- On a folding drone arm, a locking sleeve is drawn back along the tube to free the hinge. This part ends that travel.
- Tube: carbon fibre, 22 mm outside diameter. It must not be drilled here.
- Datum: axis of the hinge pin, x outward along the tube. The sleeve's end face must stop at x = 64.
- That face is a ring from 11.5 to 13.5 mm radius.
- Free tube beyond: up to x = 170, where the motor's housing begins.
- Load: a hard pull by hand; take 100 N along the tube.
- Rain, −20 to +45 °C.
- 16,000 a year.

A plain collar bonded to the tube does this without a hole in the carbon. Over 5 mm of length the bond covers π × 22 × 5 = 346 mm², so 100 N gives 0.3 MPa of shear.

The bore is 22.1 mm at the stop face, for a thin bond line, and opens to 22.3 mm at the far end. The stop face reaches 12.85 mm radius, so it overlaps the sleeve's end by 1.35 mm all round. From there the outside tapers to 24.1 mm diameter, which leaves the thicker wall where the sleeve hits.

It is moulded in glass-filled nylon, parted at the stop face. Both tapers let it leave the mould, and the face stays flat and square.

The part in CadQuery (millimetres):

```python
"""Stop ring. Its stop face lies on z = 0, which is x = 64 on the arm; z runs outward along the tube."""

import cadquery as cq

GLUE = 0.1  # room for the bond at the stop face, on the diameter
TUBE_D = 22
RING_L, RING_WALL = 5, 1.4

bore = TUBE_D / 2 + GLUE / 2
stop = (
    cq.Workplane("XZ")
    .polyline([(bore, 0), (bore + RING_WALL + 0.4, 0), (bore + RING_WALL - 0.4, RING_L), (bore + 0.1, RING_L)])
    .close()
    .revolve(360, (0, 0), (0, 1))
)

result = stop
```
